In a robot's gearbox, a pinion shaft must be moved slightly toward its wheel or away from it after the lid is closed, to set the backlash. This part holds the bearing at the shaft's hidden end.

- Housing: a blind 50 mm bore, 17 mm deep from the bearing's open side. Its axis lies 0.3 mm from the shaft's middle position: square to the line of centres at the wrist's two shafts, but 36° off square at the first shaft in axis 4's gear case, next to the motor, and 15° at the second.
- Bearing: outer ring 42 mm in diameter, 12 mm wide, pressed in.
- Shift wanted: at least 0.2 mm either way along the line of centres.
- Only access: a 7 mm hexagon rod down the shaft's 10 mm bore, on the housing bore's axis. It can turn 45° either way and then holds still.
- The fitter must see which way the part faces.
- Load: about 11 kN radially.
- 400 a year.

A turning movement has to become a sideways one, so I bore the bearing's seat 0.3 mm off the centre of a round bush. At 45° the shaft has moved 0.3 × sin 45° = 0.21 mm, if the offset stands square to the line of centres, as it does in the wrist.

In axis 4's gear case it doesn't, and there the bush misses the 0.2 mm. The first shaft gets only 0.3 × (sin 45° × cos 36° − (1 − cos 45°) × sin 36°) = 0.12 mm away from its wheel, and the second, at 15°, 0.18 mm toward its own. So I ask the designer of that case and its lid to move their bores round each shaft's middle position until the 0.3 mm stands square to the line of centres. At the second shaft that is a turn of 15°, which shifts the bore by 0.08 mm. At the first it is 144°, to the side away from the motor, which shifts the bore by 0.57 mm; on the other side, setting the backlash could bring the shaft 0.17 mm nearer the motor's pinion. The lid's threads that set the middle of the rod's swing have to turn with the bores. With that, all four shafts get 0.21 mm, and one bush serves them all.

The outside is 49.96 mm, free to turn in the housing when oiled. The seat leaves 3.7 mm of wall at the thin side. The load presses with 11,000 / (42 × 12) = 22 MPa, which 42CrMo4 hardly notices. Behind the ring a 38 mm relief, 0.5 mm deep, keeps the floor off the bearing's inner parts.

The remaining 4.5 mm of floor has a broached hexagon with 0.05 mm of play, on the outside's axis. A countersink leads the rod in, since nobody can see it arrive. A small drilled mark shows the thick side. The bush is turned from bar, then bored off centre on the mill.

The model, in build123d:

```python
"""Eccentric bush."""

import math
from functools import cache
from typing import NamedTuple
from build123d import *

X, Y, Z = Vector(1, 0, 0), Vector(0, 1, 0), Vector(0, 0, 1)
SIDES = (1, -1)  # left, right
STOCK = 4  # on cast faces that are machined
LEAD_IN = 0.6
DOWEL_FLOAT = 0.4  # each way along a lid's slot
DRILL_POINT = 0.3
PLAY = 0.04
RING_GRIP = (0.01, 0.03)
RING_PLAY = 0.03
PITCH = {3: 0.5, 4: 0.7, 5: 0.8, 6: 1, 8: 1.25, 10: 1.5, 12: 1.75, 14: 1, 16: 2, 24: 3, 32: 1.5}
SHIM_T = 0.5  # nominal; each is chosen on assembly from 0.2 to 0.8


class Bearing(NamedTuple):
    bore: float
    outside: float
    width: float

    @property
    def journal(self):
        """The shaft that the inner ring is pressed on."""
        return self.bore + RING_GRIP[self.bore > 50]

    @property
    def seat(self):
        """The bore that the outer ring is pressed into."""
        return self.outside - RING_GRIP[self.outside > 50]

    @property
    def sliding_seat(self):
        """The bore that the outer ring is pushed into by hand."""
        return self.outside + RING_PLAY


class Holes(NamedTuple):
    """Holes whose mouths lie at spots and look along way. kind: plain, pointed (blind), reamed, reamed blind, tapped (blind) or tapped through. sink: a counterbore's diameter and depth. runout: pitches drilled past a blind thread."""

    name: str
    way: Vector
    spots: list
    d: float
    depth: float
    kind: str = "plain"
    sink: tuple = ()
    runout: float = 2


class Seat(NamedTuple):
    """A stepped bore: (diameter, depth, diameter that is open before machining) for each step. A step of depth 0 faces off the stock that lies over the centre."""

    name: str
    way: Vector
    centre: tuple
    steps: list
    over: float = 0


class Flat(NamedTuple):
    """A face that is milled right across."""

    name: str
    way: Vector
    centre: tuple
    length: float
    width: float
    over: float = STOCK


class Flank(NamedTuple):
    """A face that the side of an end mill makes, from way down to its lower edge, start to end. It looks along facing."""

    name: str
    way: Vector
    start: Vector
    end: Vector
    facing: Vector
    height: float
    bulge: float = 0
    over: float = 14

    def edge(self, gap=0):
        """The lower edge, or the line or arc that lies gap in front of it."""
        if not self.bulge:
            return Edge.make_line(self.start + self.facing * gap, self.end + self.facing * gap)
        crown = (self.start + self.end) / 2 + self.facing * self.bulge
        centre = Edge.make_three_point_arc(self.start, crown, self.end).arc_center
        return Edge.make_three_point_arc(*[point + (point - centre).normalized() * gap for point in (self.start, crown, self.end)])


class DowelSlot(NamedTuple):
    """A lid's blind slot for its second dowel. It points at the first, so that the distance between the two may stray."""

    name: str
    way: Vector
    first: Vector
    second: Vector
    width: float
    depth: float

    def mouth(self, inset=0):
        return Plane(self.second, x_dir=self.second - self.first, z_dir=self.way) * belt([(s * DOWEL_FLOAT, 0, self.width / 2) for s in SIDES], inset)


def on(way, x=0, y=0, z=0, turn=0):
    """A place whose z runs along way."""
    across = Y if abs(way.X) > 1e-6 else X
    return Location(Plane((x, y, z), x_dir=across, z_dir=way)) * Rot(0, 0, turn)


def polar(radius, angle, z=0):
    return Vector(radius * math.cos(math.radians(angle)), radius * math.sin(math.radians(angle)), z)


GEAR_BEARING = Bearing(20, 42, 12)  # NJ1004
GEAR_BUSH_D, GEAR_BUSH_L, ECCENTRIC, BEARING_RELIEF = 50, 17, 0.3, (38, 0.5)
CARTRIDGE_L = 15
CARTRIDGE_FLANGE = (74, 5)
SETTING_HEX = 7
SETTING_PLAY = 0.05
SHAFT_BORE = 10


def belt(rounds, inset=0):
    """The sketch inside a belt."""
    rounds = [(Vector(u, v), r - inset) for u, v, r in rounds]
    ahead = rounds[1:] + rounds[:1]
    leaves = [math.degrees(math.atan2((b - a).Y, (b - a).X) - math.acos((r - s) / (b - a).length)) for (a, r), (b, s) in zip(rounds, ahead)]
    with BuildSketch() as sketch:
        with BuildLine():
            for k, ((a, r), (b, s)) in enumerate(zip(rounds, ahead)):
                sweep_angle = (leaves[k] - leaves[k - 1]) % 360 - 360 * (r < 0)
                ThreePointArc(*[a + polar(r, leaves[k - 1] + sweep_angle * share) for share in (0, 0.5, 1)])
                Line(a + polar(r, leaves[k]), b + polar(s, leaves[k]))
        make_face()
    return sketch.sketch.face()


def broken(profile, edge=LEAD_IN):
    """A turned profile as (radius, z), with its square outside corners chamfered."""
    points = [Vector(d / 2, z) for d, z in profile]
    sense = sum(a.cross(b).Z for a, b in zip(points, points[1:] + points[:1]))
    result = []
    for before, corner, after in zip(points[-1:] + points, points, points[1:] + points[:1]):
        a, b = corner - before, after - corner
        size = min(edge, 0.4 * a.length, 0.4 * b.length)
        if size and corner.X and a.cross(b).Z * sense > 0 and abs(a.dot(b)) < 1e-6:
            result += [corner - a.normalized() * size, corner + b.normalized() * size]
        else:
            result.append(corner)
    return [(p.X, p.Y) for p in result]


def turned(profile, edge=LEAD_IN):
    with BuildPart() as part:
        with BuildSketch(Plane.XZ):
            Polygon(*broken(profile, edge), align=None)
        revolve(axis=Axis.Z)
    return part.part


def stepped(start, outside, inside=((0, None),)):
    """A turned profile from steps (diameter, up to z); the last inside step runs to the end."""
    def run(steps):
        ends = [outside[-1][1] if z is None else z for _, z in steps]
        return [(d, z) for (d, _), z0, z1 in zip(steps, [start] + ends, ends) for z in (z0, z1)]

    return run(outside) + run(inside)[::-1]


def mouths(seat):
    """The edges of a seat that get a lead-in, as (diameter, depth)."""
    tops = [0] + [depth for _, depth, _ in seat.steps]
    wider = [math.inf] + [d for d, _, _ in seat.steps]
    return [(d, top) for (d, depth, _), top, last in zip(seat.steps, tops, wider) if depth > top and last > d + 4]


def cutters(cut):
    """The room that a seat, a flat, a flank, a slot or a set of holes takes."""
    if isinstance(cut, DowelSlot):
        return [Solid.extrude(cut.mouth(), -cut.way * cut.depth)]
    if isinstance(cut, Flank):
        near, far = cut.edge(), cut.edge(cut.over)
        return [Solid.extrude(Face(Wire([near, far, *(Edge.make_line(near @ end, far @ end) for end in (0, 1))])), cut.way * cut.height)]
    if isinstance(cut, Flat):
        return [on(cut.way, *cut.centre) * Solid.make_box(cut.length, cut.width, cut.over + 1, Plane((-cut.length / 2, -cut.width / 2, 0)))]
    if isinstance(cut, Seat):
        top, profile = -cut.over - 1, []
        for d, depth, _ in cut.steps:
            mouth = max(top, 0)
            if (d, mouth) in mouths(cut):
                profile += [(d + 2 * LEAD_IN, -top), (d + 2 * LEAD_IN, -mouth), (d, -mouth - LEAD_IN)]
            else:
                profile.append((d, -top))
            profile.append((d, -depth))
            top = depth
        return [on(cut.way, *cut.centre) * turned(list(dict.fromkeys([(0, cut.over + 1), *profile, (0, -top)])), 0)]
    steps = [(cut.sink[0], -cut.sink[1])] if cut.sink else []
    steps.append((cut.d, -cut.depth))
    if cut.kind == "tapped":
        steps.append((cut.d - PITCH[cut.d], -cut.depth - cut.runout * PITCH[cut.d]))
    profile = stepped(0.5, steps)
    if cut.kind == "pointed":
        profile[-2] = (0, -cut.depth - DRILL_POINT * cut.d)
    hole = turned(profile, 0)
    return [on(cut.way, *spot) * hole for spot in cut.spots]


def machine(*cuts):
    """Cuts seats, flats and holes into the part that is being built."""
    if cuts:
        add([room for cut in cuts for room in cutters(cut)], mode=Mode.SUBTRACT)


CARTRIDGE_H = CARTRIDGE_L + CARTRIDGE_FLANGE[1]
GEAR_BUSH = stepped(0, [(GEAR_BUSH_D - PLAY, GEAR_BUSH_L)])
GEAR_BUSH_SEAT, CARTRIDGE_SEAT = (Seat("bearing seat", -Z, (0, -ECCENTRIC, 0), [(GEAR_BEARING.seat, depth, 0), (BEARING_RELIEF[0], depth + BEARING_RELIEF[1], 0)]) for depth in (GEAR_BEARING.width, GEAR_BEARING.width + SHIM_T))
GEAR_BUSH_MARK, CARTRIDGE_MARK = (Holes("mark of the thick side", way, [(0, 22.5, z)], 2, 1, "pointed") for way, z in ((-Z, 0), (Z, CARTRIDGE_H)))


def cut_rod_socket(seat, end):
    """A hexagon through the floor of a bearing's seat, with a lead-in."""
    floor = seat.steps[-1][1]
    with Locations(on(-Z, z=floor)):
        CounterSinkHole(SETTING_HEX / 2, SHAFT_BORE / 2, end - floor, 90)
    hexagon(SETTING_HEX + SETTING_PLAY, floor, end, Mode.SUBTRACT)


@cache
def make_eccentric_bush():
    """Holds a pinion shaft's inner bearing. It goes in oiled, and the setting rod turns and holds it. Its mark lines up with the one on the cartridge, which holds the shaft's other bearing in the lid."""
    with BuildPart() as part:
        add(turned(GEAR_BUSH))
        machine(GEAR_BUSH_SEAT, GEAR_BUSH_MARK)
        cut_rod_socket(GEAR_BUSH_SEAT, GEAR_BUSH_L)
    return part.part


def hexagon(across, z0, z1, mode=Mode.ADD):
    with BuildSketch(Plane.XY.offset(z0)) as sketch:
        RegularPolygon(across / 2, 6, major_radius=False)
    extrude(sketch.sketch, z1 - z0, mode=mode)


result = make_eccentric_bush()
```
